A small shaft in a dial gauge carries the wheel that takes the backlash out of the gear train. It runs in two ruby jewels with 1.00 mm bores, each 1 mm thick; from the inner face of the rear one, the front one's inner face lies 3.1 mm forward. Between them sit the wheel, 0.5 mm thick with a 1.8 mm bore and its rear face at 0.4 mm, and just in front of it a spring collet, 1.75 mm long with a 1.6 mm bore. The plate that holds the front jewel ends at 4.6 mm; beyond it a gear with a 0.8 mm bore, 0.8 mm thick, starts at 4.8 mm and drives the slow hand. The spring's torque reaches 0.19 N mm; the shaft turns about two turns each way per reading. 8,000 a year.

Wear at the pivots would show in the reading, so the arbor is stainless steel 420, turned, hardened, and ground on pivots and seats.

Ahead of the rear pivot its diameters only step down toward the front, so every part goes on from that end: a 2.4 mm shoulder that the wheel is pressed against, a 1.82 mm seat for the wheel, 1.62 mm for the collet, a 0.99 mm pivot and 0.815 mm for the outer gear. The presses are 0.02 mm on wheel and collet and 0.015 mm on the gear.

Both pivots have 0.01 mm of play in their jewels. The shoulders facing the jewels are 3.0 mm apart, which leaves 0.05 mm of end play at each end. The front pivot runs on past its jewel to 4.8 mm, where its step stops the gear clear of the plate. The whole shaft is 6.6 mm long.

The model, in CadQuery:

```python
"""Take-up arbor, along z with its front toward +z; the rear jewel's inner face is at z = 11.7."""

import cadquery as cq

LAPPED = 0.01
END_PLAY = 0.05
COUNTER_PRESS = 0.015
PRESS = 0.02
PLATE_Z = 14.8
BRIDGE_T = 1.2
BRIDGE_Z = 10.5
JEWEL_BORE = 1
JEWEL_T = 1
PIVOT_D, SHOULDER_D, WHEEL_BORE = JEWEL_BORE - LAPPED, 2.4, 1.8
WHEEL_T = 0.5
WHEEL_Z = 12.1
COUNTER_T = 0.8
COUNTER_Z = 16.5
COUNTER_BORE = 0.8
BRIDGE_TOP = BRIDGE_Z + BRIDGE_T
REAR_Z, FRONT_Z = BRIDGE_TOP + END_PLAY, PLATE_Z - END_PLAY
DOG_PLAY = 0.02
COLLET_Z = WHEEL_Z + WHEEL_T + DOG_PLAY
COLLET_BORE = 1.6


def steps(start, *lengths):
    """The outline of a stepped shaft from (diameter, where it ends)."""
    outline = []
    for d, end in lengths:
        outline += [(d, start), (d, end)]
        start = end
    return outline


def section(outline, bore=0):
    """The half section inside a turned outline, down to a through bore; bore None: the outline is closed."""
    inside = [] if bore is None else [(bore, outline[-1][1]), (bore, outline[0][1])]
    return cq.Workplane("XZ").polyline([(d / 2, z) for d, z in outline + inside]).close()


COLLET_SEAT = (COLLET_BORE + PRESS, FRONT_Z)
TAKE_UP_ARBOR = steps(BRIDGE_TOP - JEWEL_T, (PIVOT_D, REAR_Z), (SHOULDER_D, WHEEL_Z), (WHEEL_BORE + PRESS, COLLET_Z), COLLET_SEAT,
                      (PIVOT_D, COUNTER_Z), (COUNTER_BORE + COUNTER_PRESS, COUNTER_Z + COUNTER_T))

result = section(TAKE_UP_ARBOR).revolve(360, (0, 0, 0), (0, 1, 0))
```
